We need the core that carries the field of a four-pole, 60 Hz, three-phase motor and holds its winding.

- Frame: the core is pushed in through a 161.4 mm register and seats in a 161.0 mm bore, 2 mm thick, against a shoulder.
- Rotor: 94.3 mm across, 85 mm long; radial gap 0.3 to 0.4 mm.
- Winding: 324 turns a phase of 0.9 mm wire, in 0.25 mm film liners. Copper may fill at most 45% of a slot.
- Four M5 bolts run through lengthwise on a 149.2 mm circle, at 45° to the vertical.

The gap field peaks at 0.75 T; keep the teeth under 1.8 T. Torque peaks of 30 N m pass to the frame. The space is closed and hot, but dry. 20,000 a year.

An alternating field calls for thin sheet, so the core is a stack of 0.5 mm M400-50A stampings, interlocked in the die.

Thirty-six slots give three per pole and phase, with 54 wires in each. That is 34 mm² of copper in a 91 mm² slot, or 38%. The teeth are parallel, 4 mm wide, and see 0.75 × 8.29 / (4 × 0.97) = 1.6 T. Slot mouths are 2.6 mm wide, so the 0.9 mm wire passes.

The bore is 95 mm, for a 0.35 mm gap. The outside is ground to 161.09 mm: it clears the register but grips the seat by 0.09 mm. Friction at 0.12 needs only 0.07 MPa to hold 30 N m.

The four 6.5 mm bolt holes lie in line with teeth, where the iron behind the slots is deepest, and keep almost 8 mm from the nearest slot.

CAD program (CadQuery, mm):

```python
"""Stator core."""

from math import cos, radians, sin, tan
import cadquery as cq

BOLT_R, BOLT_ANGLES = 149.225 / 2, (45, 135, 225, 315)
SEAT_R = 80.5
BOLT_HOLE = 5.5
CORE_FRONT = -77
CORE_LONG = 85
CORE_FIT = 0.045
BORE_R = 47.5
CORE_REAR = CORE_FRONT - CORE_LONG
SLOTS, TOOTH, SLOT_MOUTH, SLOT_FROM, SLOT_CENTRE = 36, 4, 2.6, 48.4, 61.5


def polar(r, angle):
    return r * cos(radians(angle)), r * sin(radians(angle))


HALF_PITCH = 180 / SLOTS


def slot_radius(centre=SLOT_CENTRE):
    return centre * sin(radians(HALF_PITCH)) - TOOTH / 2


def slot_half(x):
    return x * tan(radians(HALF_PITCH)) - TOOTH / 2 / cos(radians(HALF_PITCH))


def slot_section(start, centre=SLOT_CENTRE):
    """The room along x between two parallel-sided teeth: cut square at start, and round about centre."""
    r = slot_radius(centre)
    x, y = polar(r, 90 + HALF_PITCH)
    return (
        cq.Workplane("XY", origin=(0, 0, CORE_REAR))
        .moveTo(centre + x, y)
        .lineTo(start, slot_half(start))
        .lineTo(start, -slot_half(start))
        .lineTo(centre + x, -y)
        .threePointArc((centre + r, 0), (centre + x, y))
        .close()
    )


mouth = (
    cq.Workplane("XY", origin=(0, 0, CORE_REAR))
    .center(SLOT_FROM, 0)
    .rect(4, SLOT_MOUTH)
    .extrude(CORE_LONG)
)
slot = slot_section(SLOT_FROM).extrude(CORE_LONG).union(mouth).val()
slots = (
    cq.Workplane("XY")
    .polarArray(0, 0, 360, SLOTS)
    .eachpoint(lambda loc: slot.moved(loc))
)

core = (
    cq.Workplane("XY", origin=(0, 0, CORE_REAR))
    .circle(SEAT_R + CORE_FIT)
    .circle(BORE_R)
    .polarArray(BOLT_R, BOLT_ANGLES[0], 360, 4)
    .circle(BOLT_HOLE / 2 + 0.5)
    .extrude(CORE_LONG)
    .cut(slots)
)

result = core
```
